The bell carries the magnets of a small outrunner motor and links them to the shaft. Heights are measured along the axis from the motor base's mounting face.
- Shaft: 2.02 mm seat from 7.3 to 10.1 mm.
- Propeller hub, 6 mm across: bears on the bell at 10.1 mm.
- Steel flux ring: bore 12.9 H7, outside 14.4 mm, from 2.6 to 8.6 mm.
- Twelve magnets: 24 degrees wide each, 11.3 mm inside and 12.86 outside, upper ends at 7.3 mm.
- Stator inside: 11 mm across, with coils up to 7.65 mm high between radii 3.2 and 5 mm. The bearing tube, 4.97 mm across, ends at 7.3 mm.

The bell passes on 1.7 N of thrust and 14 mN·m, and can reach 91,000 rpm without load. The coils need cooling air. Make 80,000 a year.

At 91,000 rpm the magnets must run true to the shaft. I turn the bell from 7075-T6 bar, with the shaft's bore and the ring's seat cut in one chucking. The bore is 2.0 mm for a press fit on the 2.02 mm shaft.

A crown 2.3 mm long centres the flux ring. At 12.94 h7 in a 12.9 H7 bore it is 0.004 to 0.04 mm tight. Twelve pockets, each 24.6 degrees wide, are milled into the crown's end. The fingers left between them, 1 mm high, space the magnets and set their height, so no jig is needed, and the adhesive can lock ring and bell together.

The inside is recessed to 8.0 mm, 0.35 mm clear of the coils. A collar 3.4 mm across lengthens the shaft's grip and stops 0.2 mm short of the tube. Five curved vents let air through. The propeller bears on a raised 5 mm nose.

The model, in CadQuery:

```python
"""Motor bell."""

import math

import cadquery as cq

STATOR_D = 11.0
STATOR_H = 4.0
STATOR_Z = 3.1
BELL_D, RING_BORE, RING_Z, RING_H = 14.4, 12.9, 2.6, 6.0
POLES = 12
MAGNET_H = 4.4
CROWN_BORE, FINGER_H, POCKET_ARC, RING_FIT = 11.5, 1.0, 24.6, 0.04  # the bell's crown centres the ring, and seats and spaces the magnets, whose adhesive locks ring and bell together
RECESS_Z, BELL_T, BELL_CHAMFER, NOSE_D, NOSE_H, COLLAR_D, COLLAR_Z = 8.0, 1.0, 0.5, 5.0, 0.5, 3.4, 7.5
VENTS, VENT_R, VENT_W, VENT_ARC = 5, 4.4, 2.6, 22
LEAD_IN = 0.15
BELL_BORE = 2.0
BELL_Z = RING_Z + RING_H
HUB_Z = BELL_Z + BELL_T + NOSE_H
MAGNET_SEAT = STATOR_Z + (STATOR_H + MAGNET_H) / 2


def turned(profile, arc=360):
    """A round piece, from its half section (radius, height) revolved about z."""
    return cq.Workplane("XZ").polyline(profile).close().revolve(arc, (0, 0, 0), (0, 1, 0))


def ring(outer, inner, z0, z1, arc=360):
    return turned([(inner / 2, z0), (outer / 2, z0), (outer / 2, z1), (inner / 2, z1)], arc)


def bell_outside():
    """The bell's outer profile as (radius, height), from its nose to the flux ring."""
    face = BELL_Z + BELL_T
    return [(NOSE_D / 2, HUB_Z), (NOSE_D / 2, face), (BELL_D / 2 - BELL_CHAMFER, face), (BELL_D / 2, face - BELL_CHAMFER), (BELL_D / 2, BELL_Z)]


# Each finished rotor is spun, and trimmed with a dab of balancing putty inside the crown
spigot, tips = (RING_BORE + RING_FIT) / 2, MAGNET_SEAT - FINGER_H
bell = turned([*bell_outside(), (spigot, BELL_Z), (spigot, tips + LEAD_IN), (spigot - LEAD_IN, tips), (CROWN_BORE / 2, tips), (CROWN_BORE / 2, RECESS_Z), (COLLAR_D / 2, RECESS_Z),
               (COLLAR_D / 2, COLLAR_Z), (BELL_BORE / 2, COLLAR_Z), (BELL_BORE / 2, HUB_Z - LEAD_IN), (BELL_BORE / 2 + LEAD_IN, HUB_Z)])

# A pocket for the end of each magnet leaves twelve fingers
pocket = ring(BELL_D, STATOR_D, tips, MAGNET_SEAT, POCKET_ARC)
for k in range(POLES):
    bell = bell.cut(pocket.rotate((0, 0, 0), (0, 0, 1), k * 360 / POLES - POCKET_ARC / 2))

# Arc-shaped vents with round ends
c, s = math.cos(math.radians(VENT_ARC / 2)), math.sin(math.radians(VENT_ARC / 2))
inner, outer = VENT_R - VENT_W / 2, VENT_R + VENT_W / 2
end_x, end_y = VENT_R * c - VENT_W / 2 * s, VENT_R * s + VENT_W / 2 * c
vent = (
    cq.Workplane("XY", origin=(0, 0, RECESS_Z))
    .moveTo(outer * c, -outer * s)
    .threePointArc((outer, 0), (outer * c, outer * s))
    .threePointArc((end_x, end_y), (inner * c, inner * s))
    .threePointArc((inner, 0), (inner * c, -inner * s))
    .threePointArc((end_x, -end_y), (outer * c, -outer * s))
    .close()
    .extrude(HUB_Z - RECESS_Z)
)
for k in range(VENTS):
    bell = bell.cut(vent.rotate((0, 0, 0), (0, 0, 1), k * 360 / VENTS))

result = bell
```
